Ahead of its first bulkhead, a rescue boat's bow is an empty, closed buoyancy room. The vee bottom is a 3 mm ASA shell there, open for 90 mm between the keel and the next stiffener. It slams at a mean of 55 kPa when the boat is thrown from a quay. Each side needs a support that halves that span.

Interfaces, in mm from the bow tip and above the keel:
- bulkhead's fore face at station 475; behind it a girder, 45 to 49 off the keel and 60 high at its top, carries on;
- bottom, 48 off the keel: height 52 at station 220, 33 at 310, 24 at 390, 7 at 470.

The room can't be reached once the deck is on, so the support must need no care. Yearly need: 400.

The rib goes 45 to 48 mm off the keel, in line with the girder behind the bulkhead, so the load runs on instead of ending at the bulkhead. It cuts the 90 mm span to about 45. Shell stress falls with the square of that, from 0.055 x 90² / 18 = 25 MPa to about 6.

It is a plain plate of 3 mm ASA, cut on the laser and glued to a shell of the same plastic, with nothing to corrode in a closed room. The top is straight at height 60, level with the girder. The lower edge follows the bottom, so the rib is some 54 mm deep at the bulkhead and runs out to under 10 mm at station 215. It thus ends softly, without a hard point in the thin shell. It has no holes: it is too small for them to save much.

The part in CadQuery (millimetres):

```python
"""Bow stringer."""

import math
import cadquery as cq

SKIN = 3  # wall of hull and deck


def row_at(rows, share):
    """The row at a share of the way through a table, on curves that pass through its rows and never overshoot them."""
    steps = [math.hypot(b[0] - a[0], max(abs(v - u) for u, v in zip(a[1:], b[1:]))) for a, b in zip(rows, rows[1:])]
    rates = [[(v - u) / h for u, v in zip(a, b)] for a, b, h in zip(rows, rows[1:], steps)]
    slopes = [rates[0], *([2 * p * q / (p + q) if p * q > 0 else 0 for p, q in zip(a, b)] for a, b in zip(rates, rates[1:])), rates[-1]]
    s, k = share * sum(steps), 0
    while k < len(steps) - 1 and s > steps[k]:
        s, k = s - steps[k], k + 1
    t, h = s / steps[k], steps[k]
    return [(1 + 2 * t) * (1 - t) ** 2 * a + t * (1 - t) ** 2 * h * p + t * t * (3 - 2 * t) * b + t * t * (t - 1) * h * q for a, b, p, q in zip(rows[k], rows[k + 1], slopes[k], slopes[k + 1])]


HULL_ROWS = ((22, 5, 3, 135, 132), (32, 16, 9, 126, 116), (50, 33, 19, 114, 98), (82, 56, 34, 101, 75), (140, 84, 56, 85, 46), (220, 109, 81, 72, 24), (310, 130, 105, 60, 11), (390, 145, 123, 53, 5),
             (470, 158, 137, 47, -15), (560, 168, 149, 44, -19), (700, 176, 159, 42, -20), (850, 178, 162, 42, -20), (1050, 178, 162, 42, -20), (1290, 178, 162, 42, -20))


def station(rows, y):
    """The share of the way through a table at which it reaches the station y."""
    low, high = 0, 1
    for _ in range(24):
        middle = (low + high) / 2
        low, high = (middle, high) if row_at(rows, middle)[0] < y else (low, middle)
    return low


GLUE = 0.1
STRINGER_X = 45
SHELF_Z = 60
FORE_BULKHEAD_Y = 475
BOW_FROM = 215


def hull_floor(x, y):
    """The height of the hull's bottom inside, x from the keel and beside its flat pad, with room for glue."""
    _, _, chine, chine_z, keel_z = row_at(HULL_ROWS, station(HULL_ROWS, y))
    return keel_z + (chine_z - keel_z) * x / chine + GLUE


def on_floor(x, start, end, *corners):
    """The side of a plate whose lower edge follows the bottom from start to end, and goes on round the corners; its x is the station."""
    spans = math.ceil((end - start) / 20)
    foot = [(y, hull_floor(x, y)) for y in (start + (end - start) * k / spans for k in range(spans + 1))]
    side = cq.Workplane("XY").spline(foot)
    for corner in corners:
        side = side.lineTo(*corner)
    return side.close()


stringer = on_floor(STRINGER_X + SKIN, BOW_FROM, FORE_BULKHEAD_Y, (FORE_BULKHEAD_Y, SHELF_Z), (BOW_FROM, SHELF_Z)).extrude(SKIN)

result = stringer
```
